One holder a year is needed for a 98 x 40 x 16 mm, 112 g battery that stands on its long edge across a walking robot and must come out upward without tools, held by two 10 mm hook-and-loop straps. Measure from the flat tops of two servos below, the rear face of an upright 2 mm cross plate and the centre line: the battery's mid-plane is 11 mm ahead of that face, the servos offer firm strips centred 11 and 38.5 mm out, from 11.5 to 42 mm ahead of that face, with two 3.2 mm cables crossing between them, where the servos lie 3 mm lower, and the plate, whose top is 1 mm down, has M2 holes 47.5 mm out and 8 mm down. A strip 30 mm wide and 3 mm thick rises against the plate's rear face at the centre, foam fills the 3 mm between it and the battery and lies 1.5 mm thick under the battery, feet swing past 71 mm out, and a fuse holder, 8 x 16 x 12 mm with a 6 mm neck at each end, must ride along clear of the battery.

Feet, stops, lugs and shelf all point different ways, so this is printed in one piece from PA12 powder.

The floor is 2 mm thick and stands on four feet, 2.5 mm high, one on each firm strip, which leaves the cables their way through. Two lugs reach down behind the cross plate and take its M2 bolts. A notch 32 mm wide lets the upright strip past.

End stops 100 mm apart give the battery 1 mm at each end. They rise only 10 mm above the floor, so the pack lifts straight out. Slots of 2 x 11 mm, just outside the battery's faces and 23 mm either side of the centre, take the straps.

A shelf at the right rear carries the fuse holder 7 mm behind the battery, with a slot beside each neck for a cable tie. The tray is 104 mm wide, well inside the swinging feet.

The part in OpenSCAD (millimetres):

```openscad
// Battery tray.
// Stands on the servos and is bolted to the cross plate; its origin is on its
// underside, 2.5 mm above the servos' tops, below the middle of the battery.
// x runs to the rear, y to the right.

$fn = 96;
eps = 0.01;

HUB_Z = 89;  // height of the robot's axles above the ground
DECK_Z = HUB_Z + 14;  // height of the middle of the cross plate and of the servos
M2_HOLE = 2.4;
LEAD_IN = 0.4;
SERVO_W = 32;
STRIP_W = 30;
STRIP_CORNER = 1.5;
BATTERY_T = 16;
BATTERY_L = 98;
BATTERY_EDGE = 3;
TRAY_T = 2;
TRAY_FOOT_H = 2.5;
TRAY_FOOT_W = 4;
TRAY_FOOT_YS = [-38.5, -11, 11, 38.5];  // a foot on each firm strip of the servos; the cables pass between
TRAY_Z = DECK_Z + SERVO_W / 2 + TRAY_FOOT_H;  // its underside
TRAY_FRONT = 12;  // its front edge, from the middle of the pack
TRAY_PLAY = 1;
TRAY_STOP_H = 10;
TRAY_LUG_T = 3;
TRAY_LUG_W = 9;
TRAY_BOLT_Y = 47.5;
TRAY_BOLT_Z = 8;  // the bolts lie so far above the middle of the cross plate
STRAP_Y = 23;
STRAP_SLOT = [2, 11];
PAD_T = 3;  // foam between the battery and the upright strip
FUSE_X = 19;  // from the middle of the pack
FUSE_Y = 34;
HOLDER = [8, 16, 12];
HOLDER_NECK = [6, 6];  // a neck at each end: across, long
FEED_TIE_SLOT = [2, 3.5];
TRAY_BACK = BATTERY_T / 2 + PAD_T;  // the rear face of the cross plate
FEED_TIE_YS = [for (s = [-1, 1]) FUSE_Y + s * (HOLDER[1] + HOLDER_NECK[1]) / 2];

half = BATTERY_L / 2 + TRAY_PLAY + TRAY_T;
neck = HOLDER_NECK[0] / 2;
bolt_z = DECK_Z + TRAY_BOLT_Z - TRAY_Z;

module rounded_square(size, r) {
    offset(r) offset(delta = -r) square(size);
}

module floor_outline() {
    rear = TRAY_BACK + TRAY_LUG_T;
    difference() {
        union() {
            // rounded at the front, square at the rear
            translate([-TRAY_FRONT, -half])
                rounded_square([TRAY_FRONT + rear, 2 * half], STRIP_CORNER);
            translate([0, -half])
                square([rear, 2 * half]);
            // shelf for the fuse
            translate([neck, 2 * FUSE_Y - half])
                rounded_square([FUSE_X, 2 * (half - FUSE_Y)], STRIP_CORNER);
        }
        // notch for the upright strip
        translate([TRAY_BACK - LEAD_IN, -STRIP_W / 2 - TRAY_PLAY])
            square([FUSE_X, STRIP_W + 2 * TRAY_PLAY]);
        // strap slots
        for (x = [-1, 1], y = [-1, 1])
            translate([x * (BATTERY_T + STRAP_SLOT[0]) / 2, y * STRAP_Y])
                square(STRAP_SLOT, center = true);
        // slots for the ties of the feed
        for (y = FEED_TIE_YS)
            translate([FUSE_X - neck - FEED_TIE_SLOT[0], y - FEED_TIE_SLOT[1] / 2])
                square(FEED_TIE_SLOT);
    }
}

module foot() {
    translate([-BATTERY_T / 2, -TRAY_FOOT_W / 2, -TRAY_FOOT_H])
        cube([BATTERY_T / 2, TRAY_FOOT_W, TRAY_FOOT_H + eps]);
}

module stop() {
    rotate([90, 0, 0])
        linear_extrude(TRAY_T, center = true)
            hull() {
                translate([-BATTERY_T / 2, 0])
                    square([BATTERY_T, TRAY_T]);
                for (s = [-1, 1])
                    translate([s * (BATTERY_T / 2 - BATTERY_EDGE), TRAY_T + TRAY_STOP_H - BATTERY_EDGE])
                        circle(BATTERY_EDGE);
            }
}

module lug() {
    rotate([90, 0, 90])
        linear_extrude(TRAY_LUG_T)
            translate([0, bolt_z])
                difference() {
                    union() {
                        circle(TRAY_LUG_W / 2);
                        translate([-TRAY_LUG_W / 2, 0])
                            square([TRAY_LUG_W, -bolt_z + eps]);
                    }
                    circle(M2_HOLE / 2);
                }
}

module battery_tray() {
    linear_extrude(TRAY_T) floor_outline();
    for (y = TRAY_FOOT_YS)
        translate([0, y, 0]) foot();
    for (s = [-1, 1])
        translate([0, s * (half - TRAY_T / 2), 0]) stop();
    // lugs behind the cross plate
    for (s = [-1, 1])
        translate([TRAY_BACK, s * TRAY_BOLT_Y, 0]) lug();
}

battery_tray();
```
